The robot's dark upper-arm sleeve needs a white shoulder plate over it, one on each side, 1,000 a year in all.

Datum for one side: x outward from the figure's middle, y fore and aft from the arm's axis, z from the floor. The sleeve is made in two halves that meet at y 0. At its shoulder it reaches x 189, and about 54 forward and back. On the seam it has two holes of 8.2, facing outward: at z 1,122, where the surface is at x 184, and at z 1,194, where it is at x 174. The chest cover ends at x 120.

The cap should hide the top of the sleeve's seam and taper to a point towards the armpit, front and back. It must survive a bump against a door frame. No screws may show.

If the cap is symmetrical fore and aft, the same piece turned round fits the other shoulder, so one tool serves both. I keep its section symmetrical and put both locating pegs on the middle line.

It is white ABS with a 3 mm wall, pulled outward from the mould. The shell reaches x 197, which leaves about 5 mm between it and the sleeve, and spans 63 forward and back. Its rim is a V that comes to a blunt point at x 123, beside the chest. The parting follows that V, so the visible edge needs no slide. The V's upper edge ends at about z 1,213 and x 163, while the sleeve's seam runs on over the top of the shoulder, at z 1,229, to the chest: the V alone would leave over 40 mm of it in view. So the shell runs on over the seam as a tongue 3 mm thick, from that edge in to x 123. The tongue is 16 mm wide at its tip and about 1.4 mm wider at the V, which gives its sides their draft, and the parting runs round it too. It stands 1 to 3 mm clear of the sleeve, and rests on it when someone leans there.

Two pegs, just under 8 mm at their ends, reach in to x 177 and 167. That is about 7 mm past the sleeve's surface, enough to pass its wall. They set the cap's height and angle while it is glued to both sleeve halves. They can't set its depth: with pegs alone the cap would touch the sleeve only in the two holes, and a bump would fall on the glue round them. So each peg has a rib 8 mm long in front of it and another behind, one for each sleeve half. The ribs follow the sleeve's surface, a glue line of 0.1 mm off it, and take the glue and the bump. They are 1.5 mm thick there and at most 1.8 mm at the skin.

The pegs are hollow, and their walls are 1.8 and 1.7 mm where they meet the skin. That keeps to 60% of its 3 mm, or 1.8 mm, the usual limit if a glossy outside is not to sink. Bores 0.4 mm narrower would leave 2.0 and 1.9 mm, which is over it.

The part in CadQuery (millimetres):

```python
"""Shoulder cap."""

import math
import cadquery as cq

FRONT, BACK = -1, 1
WALL, DRAFT = 3, 1
PAST = 3  # the section is widest so far inside y 0, which gives the rim its draft
REACH = 150  # the bounding wedge extends so far, well past the cap


def centred(*rows):
    return tuple((z, -half, half, *rest) for z, half, *rest in rows)


CAP = centred((1082, 46, 1, 52, 2.3), (1096, 52, 1, 63, 2.3), (1116, 58, 1, 72, 2.4), (1148, 63, 1, 76, 2.5), (1184, 59, 1, 66, 2.5), (1210, 46, 1, 45, 2.4), (1222, 37, 1, 31.5, 2.3), (1229, 30, 1, 21, 2.2), (1233, 23, 1, 11, 2.2), (1235, 16, 1, 0, 2.2))  # the last rows carry the tongue over the sleeve
ARMPIT_X = 121
CAP_LINE = ((216, 1059), (ARMPIT_X + 2, 1141), (ARMPIT_X + 2, 1167), (196, 1251))
PEG_Z, PEG_Y, PEG_D = (1122, 1194), (56, 46), 8  # pegs of the shoulder caps, and where they end
TONGUE_W = 16  # at its tip
BOND = 0.1  # glue line
# The sleeve's skin, with x from the figure's middle: the ribs end on it
UPPER_ARM = ((942.5, 143, 151, 4, 4, 2.2), (944, 137, 157, 10, 10, 2.2), (952, 126, 168, 23, 24, 2.2), (975, 119, 175, 33, 36, 2.2), (1030, 120, 174, 33, 35, 2.2), (1090, 117, 176, 37, 38, 2.2), (1112, 104, 181, 44, 44, 2.2), (1132, 82, 187, 51, 51, 2.3), (1156, 68, 189, 54, 54, 2.4), (1186, 70, 180, 49, 49, 2.4), (1208, 84, 161, 36, 36, 2.3), (1222, 100, 145, 22, 22, 2.2), (1229, 112, 131, 9, 9, 2.2))


def faired(rows):
    """Rows a quarter of a millimetre apart, on curves through the given ones that never overshoot them."""
    lengths = [math.hypot(b[0] - a[0], max(abs(v - u) for u, v in zip(a[1:], b[1:]))) for a, b in zip(rows, rows[1:])]
    rates = [[(v - u) / h for u, v in zip(a, b)] for a, b, h in zip(rows, rows[1:], lengths)]
    slopes = [rates[0], *([2 * p * q / (p + q) if p * q > 0 else 0 for p, q in zip(a, b)] for a, b in zip(rates, rates[1:])), rates[-1]]
    fine = []
    for k, h in enumerate(lengths):
        count = math.ceil(4 * h)
        for t in (i / count for i in range(count)):
            fine.append([(1 + 2 * t) * (1 - t) ** 2 * a + t * (1 - t) ** 2 * h * p + t * t * (3 - 2 * t) * b + t * t * (t - 1) * h * q for a, b, p, q in zip(rows[k], rows[k + 1], slopes[k], slopes[k + 1])])
    return [*fine, list(rows[-1])]


def sections(rows, inset=0):
    """Rows at even steps along the surface that lies inset under the one through the given rows."""
    fine = faired(rows)
    if inset:
        low, high, inner = rows[0][0] + inset, rows[-1][0] - inset, []
        for z in (low, *(r[0] for r in fine[::2] if low < r[0] < high), high):
            window = [r for r in fine if z - inset - 1e-6 < r[0] <= z + inset + 1e-6]
            near = [(r, math.sqrt(max(inset**2 - (r[0] - z) ** 2, 0))) for r in window]
            inner.append([z, max(r[1] + d for r, d in near), *(min(r[i] - d for r, d in near) for i in range(2, len(rows[0]) - 1)), max(near, key=lambda n: n[1])[0][-1]])
        fine = inner
    run = [0]
    for a, b in zip(fine, fine[1:]):
        run.append(run[-1] + math.hypot(b[0] - a[0], max(abs(v - u) for u, v in zip(a[1:], b[1:]))))
    count = min(max(round(run[-1] / 14), 8), 22)
    return [fine[min(sum(s <= run[-1] * k / count - 1e-6 for s in run), len(fine) - 1)] for k in range(count + 1)]


def arch(half, depth, full, lean=0):
    """The six poles of half an oval."""
    rise, shoulder = 0.63 + 0.37 * (full - 2), 0.52 + 0.45 * (full - 2)
    poles = [(half, 0), (half - rise * depth * math.tan(math.radians(lean)), rise * depth), (shoulder * half, (1.6 - rise / 2) * depth)]
    return poles + [(-u, v) for u, v in poles[::-1]]


def skin(rows, side, inset=0):
    """The front or back half of a body, lofted upward through its rows."""
    wires = []
    for z, x0, x1, front, back, full in sections(rows, inset):
        poles = [cq.Vector((x0 + x1) / 2 + u, side * (v - PAST), z) for u, v in arch((x1 - x0) / 2, (front if side == FRONT else back) + PAST, full, DRAFT)]
        wires.append(cq.Wire.assembleEdges([cq.Edge.makeBezier(poles), cq.Edge.makeLine(poles[-1], poles[0])]))
    return cq.Workplane(obj=cq.Solid.makeLoft(wires))


def cap_forms():
    """The shoulder cap, drawn about the armpit with y outward: its skin, its room less two hollow pegs and their ribs, and the wedge that bounds it, with a way for the tongue."""
    line = [(x - ARMPIT_X, z) for x, z in CAP_LINE]
    wedge = (
        cq.Workplane("YZ")
        .polyline([*line, (REACH, CAP_LINE[-1][1]), (REACH, CAP_LINE[0][1])])
        .close()
        .extrude(REACH, both=True)
    )
    tip, root, y = TONGUE_W / 2, TONGUE_W / 2 + REACH * math.tan(math.radians(DRAFT)), CAP_LINE[2][0] - ARMPIT_X
    tongue = (  # the tongue passes the V here, and widens outward for its draft
        cq.Workplane("XY", origin=(0, 0, CAP_LINE[2][1]))
        .polyline([(-tip, y), (tip, y), (root, y + REACH), (-root, y + REACH)])
        .close()
        .extrude(REACH)
    )
    wedge = wedge.union(tongue)

    ribs = cq.Workplane("YZ", origin=(3, 0, 0))  # in front of each peg and behind it, from within its wall to 8 past it
    for z, y in zip(PEG_Z, PEG_Y):
        ribs = ribs.polyline([(y, z - 0.65), (y + 30, z - 1.17), (y + 30, z + 1.17), (y, z + 0.65)]).close().extrude(9)
    ribs = ribs.mirror("YZ", union=True)
    for side in (FRONT, BACK):
        ribs = ribs.cut(skin(UPPER_ARM, side).translate((BOND - ARMPIT_X, 0, 0)).rotate((0, 0, 0), (0, 0, 1), 90))

    room = skin(CAP, BACK, WALL)
    for z, y in zip(PEG_Z, PEG_Y):
        peg = (
            cq.Workplane("YZ", origin=(0, y, z))
            .polyline([(0, 2.4), (0, PEG_D / 2 - 0.1), (30, PEG_D / 2 + 0.2), (30, 2.1)])
            .close()
            .revolve(360, (0, 0, 0), (1, 0, 0))
        )
        room = room.cut(peg)
    room = room.cut(ribs)
    return skin(CAP, BACK), room, wedge


outside, room, wedge = cap_forms()
result = outside.intersect(wedge).cut(room)
```
